Four AA cells sit in a recess in the side of a robot's base, and this cover keeps coolant off them to IP67 but comes off when the cells are changed. It closes a flat upright face about 94 mm wide and 128 mm high; measured from the middle of that face's width, 65 mm above its lower edge, the recess opening is 68 mm wide and 80 mm high, four M4 threads 8 mm deep lie at ±36 mm across and ±51 mm up, and the cells stand 7.3 mm proud over an area 61 mm wide and 51 mm high, with loose leads round them. A nitrile gasket, 4 mm wide and 0.5 mm thick when squeezed, runs under the cover's edge; the only load is a knock, and 2,000 covers are needed a year.

The cover has to bridge the recess, clear the cells and press evenly on a narrow gasket. A domed shell with screw wells is one shot in a die, so it is die-cast in A380, then faced on the rim, drilled and painted.

The rim is 84 by 114 mm, which puts the screws 6 mm in from its edges. Its face is 4.5 mm wide and carries the whole 4 mm gasket. The wall thins to 2.5 mm at the crown. The crown is 16 mm high outside, so with the gasket there are 14 mm inside at the crown and at least 6 mm over the cells for their leads.

The sides slope in to a crown of 58 by 84 mm and release from the die. The screw wells clear the 7 mm heads by 0.6 mm and run out at the corners, so coolant drains from them. With 5 mm under the heads, an M4 x 12 screw gets 6.5 mm of thread.

The part in CadQuery (millimetres):

```python
"""Battery cover.

It is drawn lying on its rim at z = 0, with its outside up. On the base, z points out of the upright face, y points up, and the gasket holds the rim 0.5 off the face.
"""

import math
import cadquery as cq

CLEARANCE = {2.5: 2.9, 3: 3.4, 4: 4.5, 5: 5.5, 6: 6.6, 8: 9}
DOME = [(0, 0), (0.06, 0.27), (0.19, 0.53), (0.37, 0.74), (0.58, 0.89), (0.8, 0.97), (1, 1)]
DOME_WALL = [(4.5, 0), (4.1, 0.5), (3.3, 1.3), (2.2, 2), (1.2, 2.4), (0.6, 2.5), (0.3, 2.5)]  # inward and down at each row
SCREW_WELL, WELL_BOSS = 8.2, 12.4
BATTERY_COVER = dict(w=84, h=114, high=16, seat=5, screws=(72, 102))  # seat: under the screw heads


def grid(dx, dy):
    return [(i * dx / 2, j * dy / 2) for i in (-1, 1) for j in (-1, 1)]


def rise(length, angle):
    return length * math.tan(math.radians(angle))


def outline(x0, x1, y0, y1, r, z, grow=0):
    """A rectangle with round corners at height z, grown all round."""
    x0, x1, y0, y1, r = x0 - grow, x1 + grow, y0 - grow, y1 + grow, r + grow
    m = r * (1 - math.sqrt(0.5))
    return (
        cq.Workplane("XY", origin=(0, 0, z))
        .moveTo(x0, y0 + r)
        .threePointArc((x0 + m, y0 + m), (x0 + r, y0))
        .lineTo(x1 - r, y0)
        .threePointArc((x1 - m, y0 + m), (x1, y0 + r))
        .lineTo(x1, y1 - r)
        .threePointArc((x1 - m, y1 - m), (x1 - r, y1))
        .lineTo(x0 + r, y1)
        .threePointArc((x0 + m, y1 - m), (x0, y1 - r))
        .close()
        .val()
    )


def dome(inside=False):
    """The cover's outside, or the room under it."""
    sections = []
    for (share, up), (inward, down) in zip(DOME, DOME_WALL if inside else [(0, 0)] * len(DOME)):
        x = (BATTERY_COVER["w"] - 26 * share) / 2
        y = (BATTERY_COVER["h"] - 30 * share) / 2
        sections.append(outline(-x, x, -y, y, 7, BATTERY_COVER["high"] * up - down, -inward))
    return cq.Workplane(obj=cq.Solid.makeLoft(sections))


def cut_corner_wells(body, d, z):
    """Wells that run out at the corners of a square cover."""
    for x, y in grid(*BATTERY_COVER["screws"]):
        x0, x1 = sorted((x - math.copysign(d / 2, x), x + math.copysign(20, x)))
        y0, y1 = sorted((y - math.copysign(d / 2, y), y + math.copysign(20, y)))
        sections = [outline(x0, x1, y0, y1, d / 2, z), outline(x0, x1, y0, y1, d / 2, z + 40, rise(40, 2))]
        body = body.cut(cq.Workplane(obj=cq.Solid.makeLoft(sections, True)))
    return body


def make_battery_cover():
    outer = cut_corner_wells(dome(), SCREW_WELL, BATTERY_COVER["seat"])
    room = cut_corner_wells(dome(inside=True), WELL_BOSS, 0)
    holes = (
        cq.Workplane("XY")
        .pushPoints(grid(*BATTERY_COVER["screws"]))
        .circle(CLEARANCE[4] / 2)
        .extrude(BATTERY_COVER["seat"] + 0.01)
    )
    return outer.cut(room).cut(holes)


result = make_battery_cover()
```
